We need something to close the open ends of painted 40 x 40 x 3 mm steel tubes and to anchor a stop there. An M6 x 12 cap screw enters from below through the tube's 3 mm floor, 10 mm in from the end. Its head stops a hand-pushed sliding sleeve before it runs off. The tube is welded, with its seam on the upper inside wall and a loose bore tolerance. Forty a year, used indoors, removable so that the sleeve can come off.

One screw can do both jobs if the plug is its nut, so the plug needs no fixing of its own. Forty a year doesn't pay for a mould; I mill it from 40 mm square 6061 bar, which takes an M6 thread well and needs no paint.

The head is 5 mm thick and follows the tube's outline, with a 1 mm chamfer for hands. The shank is 20 mm long and 31 mm square in a nominal 34 mm bore. I set it 1.5 mm off centre so that it lies on the tube's floor, where the screw pulls it tight. The upright play, 3 mm, then falls wholly at the top, clear of the seam.

The screw reaches 9 mm into the plug. The thread is 14 mm deep and blind, 10 mm behind the head's inner face, in line with the hole in the tube.

The part in FreeCAD (millimetres):

```python
"""Arm plug; the arm is the tube. Its shank points to -Z and lies on the tube's floor, at -Y; it is the nut of the sliding sleeve's stop screw."""

import FreeCAD as App
import Part
from FreeCAD import Vector
from math import radians, tan

PITCH = {4: 0.7, 5: 0.8, 6: 1, 8: 1.25, 10: 1.5}  # ISO 261 coarse
TAP_ROOM = {4: 2, 5: 3, 6: 3, 8: 4}  # drilled past a blind thread
STOP_SCREW = 6
STOP_THREAD = 14
ARM = 40
ARM_R = 6
ARM_L = 1000
ARM_WALL = 3
ARM_STOP_Y = 490
PLUG_T, PLUG_EDGE = 5, 1
PLUG_SHANK, PLUG_PLAY, PLUG_R = 20, 3, 4  # clears the least bore of EN 10219 tube and its seam, which lies uppermost
FRONT = Vector(0, -1, 0)


def rounded_block(side, height, radius, centre):
    """A square block with rounded upright edges, on the centre of its base."""
    block = Part.makeBox(side, side, height, centre - Vector(side / 2, side / 2, 0))
    upright = [e for e in block.Edges if abs(e.CenterOfMass.z - centre.z - height / 2) < 0.01 and abs(e.Length - height) < 0.01
               and abs(e.Vertexes[0].Z - e.Vertexes[1].Z) > 0.01]
    return block.makeFillet(radius, upright)


def chamfer_at(shape, z, size):
    """Chamfer all edges that lie at height z."""
    return shape.makeChamfer(size, [e for e in shape.Edges if abs(e.CenterOfMass.z - z) < 0.01])


def point_length(drill, angle=118):
    return drill / 2 / tan(radians(angle / 2))


def tapped_hole(d, thread, drilled):
    """A blind tapped hole along -Z: the thread, the drilled hole under it and the drill's point."""
    core = d - PITCH[d]
    down = Vector(0, 0, -1)
    hole = Part.makeCylinder(d / 2, thread, Vector(0, 0, 0), down)
    drill = Part.makeCylinder(core / 2, drilled, Vector(0, 0, 0), down)
    point = Part.makeCone(core / 2, 0, point_length(core), Vector(0, 0, -drilled), down)
    return hole.fuse([drill, point]).removeSplitter()


inside = ARM - 2 * ARM_WALL

plate = rounded_block(ARM, PLUG_T, ARM_R, Vector(0, 0, 0))
plate = chamfer_at(plate, PLUG_T, PLUG_EDGE)

shank = rounded_block(inside - PLUG_PLAY, PLUG_SHANK, PLUG_R, Vector(0, -PLUG_PLAY / 2, -PLUG_SHANK))
shank = chamfer_at(shank, -PLUG_SHANK, PLUG_EDGE)

plug = plate.fuse(shank).removeSplitter()

hole = tapped_hole(STOP_SCREW, STOP_THREAD, STOP_THREAD + TAP_ROOM[STOP_SCREW])
hole.Placement = App.Placement(Vector(0, -inside / 2, ARM_STOP_Y - ARM_L / 2), App.Rotation(Vector(0, 0, 1), FRONT))
plug = plug.cut(hole)

result = plug
Part.show(result)
```
